A drone's compass and satellite receiver need to stand well above its power wiring, on a post that leans back 22.5°. Distances are along the post from its lower end stop.
- The upper stop is at 101.7 mm. At each end a moulded socket grips 12 mm of length by bonding; both sockets will be shaped to fit the post's section.
- The receiver and its socket weigh about 54 g, centred at 111 mm and 14 mm forward of the post's axis.
- Its lead runs inside, and the plug on it measures 9.8 × 3.6 mm.
- The rotors shake the craft at up to 163 Hz, and the post should ring above that.
- It must be non-magnetic and show little width to the oncoming air.
- No carbon tube is stocked. Yearly need: 2,000.

The plug sets the smallest bore and the shaking sets the stiffness. A round 10 mm tube fails on both: its 8 mm bore stops the plug, and with a 1 mm wall it would ring near 155 Hz. A round 14 mm tube would pass, but shows 40% more width to the air.

So the section is an oval, 18 × 10 mm with a 1 mm wall, long axis fore and aft. The plug goes through the 16 × 8 mm bore. Its weaker second moment is about 480 mm⁴. With some 57 g, part of the post included, 99 mm beyond the lower socket, √(3EI/mL³)/2π gives about 214 Hz sideways. The receiver also rocks and, sitting forward, twists the post, which brings this down to about 200 Hz. That takes the foot as rigid, so it needs a test.

Aluminium 6063-T6 is non-magnetic and extrudes to this section. Each mast is then a plain length of 101.6 mm, sawn square, which leaves 0.1 mm between the stops. There are no holes.

CAD program (CadQuery, mm):

```python
"""Mast."""

import math
import cadquery as cq

PLATE_T = 2
PLATE_GAP = 40
DECK_Z = 160  # upper face of the bottom plate
TOP_Z = DECK_Z + PLATE_GAP + PLATE_T  # upper face of the top plate
MAST_LEAN = 22.5
MAST_L, MAST_W, MAST_WALL = 18, 10, 1
MAST_GRIP = 12
MAST_FOOT_H, MAST_HEAD_H = 23.5, 20
PUCK_Z = 314
MAST_SPAN = (PUCK_Z - TOP_Z) / math.cos(math.radians(MAST_LEAN))
MAST_LENGTH = round(MAST_SPAN - MAST_FOOT_H - MAST_HEAD_H + 2 * MAST_GRIP - 0.1, 1)


mast = (
    cq.Workplane("XY")
    .ellipse(MAST_L / 2, MAST_W / 2)
    .ellipse(MAST_L / 2 - MAST_WALL, MAST_W / 2 - MAST_WALL)
    .extrude(MAST_LENGTH)
)

result = mast
```
